A breaker's main shaft may swing a little too far as it closes, and something fixed must catch it, at each of 10,000 operations. The cam drives the shaft to 36°, and at 37° a 12 mm thick lever, with a round end of 13 mm radius 65 mm from the shaft's axis, should strike, pointing forward and 20° down; its near face runs 12 mm from a 5 mm steel partition, which has a 12.2 mm hole 59.1 mm in front of the axis and 45.1 mm below it. At most 39 J of the closing spring's energy are left over for the blow, and 1,500 pieces are needed a year.

The stop is a plain stud on the partition, turned from 20 mm bright bar whose outside needs no cutting. S235 welds well, which free-cutting steel does not.

The diameter sets the angle at which the lever lands. Between 36° and 37° the lever's end moves only 65 × sin 1° = 1.1 mm, so a 23 mm stud in the same hole would be struck while the cam was still driving.

It stands 24 mm out from the partition and so meets the lever over 11.5 of its 12 mm. The blow lands about 18 mm from the plate and tries to tip the stud, so a shoulder 3.4 mm wide bears on the plate round the hole.

A 12 mm spigot places it. At 4 mm long it ends 1 mm inside the plate's far face, which leaves a recess for weld. That weld, only 1 mm deep, yields under a blow of about 3 kN, so a 4 mm fillet weld all round the shoulder holds the stud as well. It is about as strong as the bar, and ends 8 mm short of the lever. Even so, the stud would not hold a blow of the full 39 J: stopped within 1 mm, that averages 39 kN.

How hard the blow really is must be tested. The bar itself bends at about 10 kN, but the 5 mm partition gives first: at the edge of the fillet weld, 14 mm from the stud's axis, it starts to yield at about 4.5 kN. So a test on a trial stud must show a blow well below that, with the partition still flat, before the 1,500 are made. If the partition bends, it must be stiffened round the hole; if the blow comes near 10 kN, the stud must also be thicker, and its hole further from the lever. Neither of these two changes is in the model yet: it has the plain 20 mm stud, and a partition without stiffening.

CAD program (build123d, mm):

```python
"""Closed stop. Ends the main shaft's overswing. A 4 mm fillet weld all round its shoulder holds it on the partition."""

import math
from build123d import *

PARTITION_X = 44
PARTITION_T = 5
LEVER_T = 12
CLOSED_STOP_D = 20
CAM_X = 26


def outline(points):
    """A face through corners (u, v), or (u, v, radius) where the corner is round."""
    if sum(a[0] * b[1] - b[0] * a[1] for a, b in zip(points, points[1:] + points[:1])) < 0:
        points = points[::-1]
    corners = []
    for before, here, after in zip(points[-1:] + points[:-1], points, points[1:] + points[:1]):
        p = Vector(here[:2])
        if len(here) == 2:
            corners.append([p])
            continue
        u, v = (Vector(before[:2]) - p).normalized(), (Vector(after[:2]) - p).normalized()
        half, r = math.acos(u.dot(v)) / 2, here[2]
        corners.append([p + u * (r / math.tan(half)), p + (u + v).normalized() * (r / math.sin(half) - r), p + v * (r / math.tan(half))])
    edges = []
    for corner, following in zip(corners, corners[1:] + corners[:1]):
        if len(corner) == 3:
            edges.append(Edge.make_three_point_arc(*corner))
        if (following[0] - corner[-1]).length > 1e-6:
            edges.append(Edge.make_line(corner[-1], following[0]))
    return Face(Wire(edges))


def half_section(points):
    """The (radius, z) profile of a round piece."""
    return Plane.XZ * outline(points)


def rod_section(d, z0, z1, edge=0.5):
    return half_section([(0, z0), (d / 2 - edge, z0), (d / 2, z0 + edge), (d / 2, z1 - edge), (d / 2 - edge, z1), (0, z1)])


with BuildPart() as stop:
    revolve(rod_section(12, 1 - PARTITION_T, 1), Axis.Z)
    revolve(rod_section(CLOSED_STOP_D, 0, PARTITION_X - CAM_X + LEVER_T / 2), Axis.Z)

result = stop.part
```
